One prong of a robot's forearm needs a fixed stub on which the wrist swings, and through which a small drive shaft runs.

Distances are outward from the wrist's middle, on the bend axis.
- Prong: 35 to 46 mm, bore 40 H7, four M4 threads on a 52 mm circle in its outer face.
- Wrist bearing 6805 (25 × 37 × 7) at 21 to 28. Its inner ring slides on the stub.
- Wrist lip seal for a 28 mm shaft at 28.5 to 32.5.
- Drive shaft in two 6800 bearings (10 × 19 × 5) at 24.5 to 29.5 and 44 to 49. They are pressed on the shaft, so their outer rings must slide.
- Shaft seal 10 × 17 × 3 at 30 to 33, with grease on the inner side.
- A gear hub ends at 21; a pulley begins at 56.
- Load on the wrist bearing: up to 1,700 N, at the roll axis's peak torque.

1,000 a year are needed.

Everything here is round and on one axis, and the two bearing seats must line up with the stub. So it is turned from C45 bar, with four holes drilled.

Outside, the steps follow the neighbours: 24.98 mm for the wrist bearing, 28 mm for its seal, 39.98 mm for the prong's bore, and a flange of 62 mm, 5 mm thick, with 4.5 mm holes. It goes in from outside and comes out the same way.

Inside, two seats of 19.01 mm let the outer rings slide, so the bearings keep their play. Each ring stops against the land between them, one from each end. That land also has the 17 mm seat for the shaft seal, open toward the inner bearing.

The thinnest wall is 3 mm, under the wrist bearing. There 1,700 N × 4 mm on a 25 / 19 mm ring gives under 7 MPa. The most is at the prong's inner face, where 1,700 N × 10.5 mm on a 28 / 15 mm ring gives about 9 MPa, still very little for C45.

The model, in build123d:

```python
"""Wrist cartridge."""

import math
from collections import namedtuple
from build123d import *

STOCK = 3
SIDE = 46
PRONG_IN = 35
WRIST_HALF = 32.5
CLEARANCE = {3: 3.4, 4: 4.5, 5: 5.5, 6: 6.6, 8: 9, 10: 11}
HEAD = {3: (5.5, 2.5), 4: (7, 3), 5: (8.5, 4), 6: (10, 5), 8: (13, 6), 10: (16, 8), 12: (18, 10)}  # ISO 4762: head and key
PX = (1, 0, 0)
PY = (0, 1, 0)
PZ = (0, 0, 1)
Holes = namedtuple("Holes", "axis points steps tap pitch fit", defaults=(0, 0, ()))  # axis: out of the work; steps: (diameter, depth); fit: the diameters held to IT7
Flat = namedtuple("Flat", "axis centre size high", defaults=(2 * STOCK,))  # a machined face; size: along the other two of x, y, z


def across(axis):
    return [Vector(a) for a in (PX, PY, PZ) if not Vector(a).dot(Vector(axis))]


def ring(centre, axis, pcd, count, start=0.0):
    u, v = across(axis)
    turns = [math.radians(start + 360 * k / count) for k in range(count)]
    return [Vector(centre) + (u * math.cos(t) + v * math.sin(t)) * pcd / 2 for t in turns]


def clear(axis, points, size, depth, sunk=0):
    """Clearance holes, counterbored if the heads are sunk."""
    return Holes(axis, points, [(HEAD[size][0] + 1, sunk)] * bool(sunk) + [(CLEARANCE[size], depth)])


def lead_in(diameter):
    return 0.8 if diameter > 30 else 0.4


def machine(features):
    """Cuts faces, holes and seats into the part that is being built; each seat gets a lead-in."""
    cutters = []
    for feature in features.values():
        if isinstance(feature, Flat):
            face = Face.make_rect(*feature.size, Plane(feature.centre, across(feature.axis)[0], feature.axis))
            extrude(face, feature.high, dir=feature.axis, mode=Mode.SUBTRACT)
            continue
        top, corners = 0, []
        for diameter, depth in feature.steps:
            if depth > top:
                lead = lead_in(diameter) * (diameter in feature.fit)
                corners += [(diameter / 2 + lead, -top)] + [(diameter / 2, -top - lead)] * bool(lead) + [(diameter / 2, -depth)]
                top = depth
        cutter = Solid.revolve(half_section([(0, 1), (corners[0][0], 1), *corners[corners[0][0] == corners[1][0]:], (0, -top)]), 360, Axis.Z)
        cutters += [Plane(tuple(point), z_dir=feature.axis) * cutter for point in feature.points]
    if cutters:
        add(cutters, mode=Mode.SUBTRACT)


def chamfered(corners):
    """The points of an outline whose corners (a, b, chamfer) may be broken."""
    points = []
    for k, (a, b, *size) in enumerate(corners):
        for other in (corners[k - 1], corners[(k + 1) % len(corners)]) if size else ():
            share = size[0] / math.dist((a, b), other[:2])
            points.append((a + (other[0] - a) * share, b + (other[1] - b) * share))
        points += [] if size else [(a, b)]
    return points


def half_section(corners):
    """The sketch of a turned shape, from (radius, z, chamfer)."""
    return Face(Wire.make_polygon([(r, 0, z) for r, z in chamfered(corners)]))


CARTRIDGE = [(9.505, 21.2, 0.3), (12.49, 21.2, 0.5), (12.49, WRIST_HALF - 4), (14, WRIST_HALF - 4, 0.6), (14, PRONG_IN), (19.99, PRONG_IN, 0.8), (19.99, SIDE), (31, SIDE), (31, 51, 0.5),
             (11.5, 51), (11.5, 49), (9.505, 49, 0.3), (9.505, 44), (7.5, 44), (7.5, 33), (8.5, 33), (8.5, 29.5), (9.505, 29.5)]
CARTRIDGE_CUTS = {"screws": clear(PZ, ring((0, 0, 51), PZ, 52, 4, 45), 4, 5)}

with BuildPart() as cartridge:
    revolve(half_section(CARTRIDGE), Axis.Z)
    machine(CARTRIDGE_CUTS)

result = cartridge.part
```
